- A flat servo lead leaves its metal case here. The part must seal it, protect it from the edge and stop tugs from reaching the solder.
- Lead: three wires of Ø1.5, side by side.
- Datum: the lead's centre where it crosses the case's outer face. Depth runs inwards, height upwards.
- The wall is 1.5 deep. Its notch is 6.2 wide, with a roof at +1.65, and is open below.
- The wall's full thickness ends at −1.65. Below that only its inner 0.8 goes on, to −2.75, where a cover closes the notch. A seal fills the outer 0.7 just under the wall.
- Inside, a circuit board starts at depth 2.6. Outside there is room 9 wide and 4 deep.
- Rain, sun, vibration, repeated bending.
- 2,000 servos a year, one lead each.

I let the case do the clamping. The grommet drops into the open notch, and the cover traps it without glue or a tie. EPDM stands rain and sun, and compression moulding forms the flanges and the wire passage in one.

The neck is 6.6 mm wide for a 6.2 mm notch and 0.2 mm too high, so the walls press it onto the lead. The passage is three joined Ø1.55 holes. Their 0.05 mm of play lets the wires be threaded, and the squeeze closes it. A foot fills the inner part of the wall down to the cover, again with 0.2 mm of squeeze, and leaves the outer 0.7 mm to the seal.

Flanges 7.6 mm wide and 0.9 mm thick lie on both sides of the wall and stop the grommet from being pulled through. The inner one ends at 2.4 mm, short of the board. Outside, a tapered tail reaches 2.8 mm out, so that the lead bends over rubber and not over the edge.

The grommet alone does not keep tugs from the solder, because the lead can slide in it. Only the 1.5 mm inside the wall is squeezed: at roughly 0.5 MPa on 16 mm², with a friction of 0.5, that holds about 4 N, and a hand easily tugs with 20 N. So before the board goes into the case, where it hides the lead from the open side, I have the lead set in epoxy where it lies on the board, over at least 2 mm of its roughened insulation and on over the solder joints. Over 2 mm, the upper half of the three wires alone gives 14 mm², so 20 N loads the bond with 1.4 MPa. Epoxy holds 2 MPa or more on roughened PVC but hardly sticks to silicone, so the lead must be insulated with PVC. The board takes the tug and passes it to the case by its slanted corners.

The part in build123d (millimetres):

```python
"""Grommet."""

from functools import cache
from build123d import *

CASE_L = 40
CASE_W = 20
LOWER_SEAM_Z = 3.3
SEAM_GAP = 0.5
SEAL_W = 0.7
STEP_H = 0.6
BODY_Z = LOWER_SEAM_Z + SEAM_GAP
RIM_Z = LOWER_SEAM_Z - STEP_H
BLEND = 0.2
ROOM_L = 37
BOARD_Z = 3.7
BOARD_T = 1
LEDGE_Z = BOARD_Z + BOARD_T
WIRE_D = 1.5
LEAD_Z = LEDGE_Z + WIRE_D / 2
NOTCH_W, NOTCH_Z = 6.2, 2 * LEAD_Z - BODY_Z
FLANGE_W, FLANGE_H, FLANGE_T, GROMMET_R, WIRE_PLAY = 7.6, 4.4, 0.9, 0.6, 0.05
GROMMET_SQUEEZE = 0.2  # a side; the notch presses the rubber onto the lead
TAIL_L, TAIL_W, TAIL_H = 2.8, 6.2, 3.2


def level(z):
    return Plane.XY.offset(z)


def wire_way():
    """The passage for the flat lead through the grommet, along X; epoxy on the board holds the lead against tugs."""
    with BuildPart(mode=Mode.PRIVATE) as way:
        with BuildSketch(Plane.YZ):
            Rectangle(2 * WIRE_D, WIRE_D / 2)
            with GridLocations(WIRE_D, 0, 3, 1):
                Circle((WIRE_D + WIRE_PLAY) / 2)
        extrude(amount=CASE_W, both=True)
    return way.part


@cache
def make_grommet(open_way=True):
    """Its origin is where the lead passes the outer face of the case."""
    wall, foot = (CASE_L - ROOM_L) / 2, LEAD_Z - RIM_Z + GROMMET_SQUEEZE
    neck_w, neck_h = NOTCH_W + 2 * GROMMET_SQUEEZE, NOTCH_Z - BODY_Z + GROMMET_SQUEEZE
    with BuildPart() as grommet:
        with BuildSketch(Plane.YZ.offset(-FLANGE_T)):
            RectangleRounded(FLANGE_W - BLEND * 3, FLANGE_H - BLEND * 3, GROMMET_R)
        with BuildSketch(Plane.YZ.offset(-TAIL_L)):
            RectangleRounded(TAIL_W, TAIL_H, GROMMET_R)
        loft()
        with BuildSketch(Plane.YZ):
            RectangleRounded(FLANGE_W, FLANGE_H, GROMMET_R)
        extrude(amount=-FLANGE_T)
        # Neck, the foot that fills the gap in the step, and the inner flange
        with Locations((0, 0, BODY_Z - LEAD_Z)):
            Box(wall, neck_w, neck_h, align=(Align.MIN, Align.CENTER, Align.MIN))
        with Locations((wall, 0, 0)):
            Box(wall - SEAL_W, neck_w, foot, align=(Align.MAX, Align.CENTER, Align.MAX))
        with BuildSketch(level(-foot)):
            with Locations((wall + FLANGE_T / 2, 0)):
                SlotOverall(FLANGE_W, FLANGE_T, rotation=90)
        extrude(amount=foot + FLANGE_H / 2)
        if open_way:
            add(wire_way(), mode=Mode.SUBTRACT)
    return grommet.part


result = make_grommet()
```
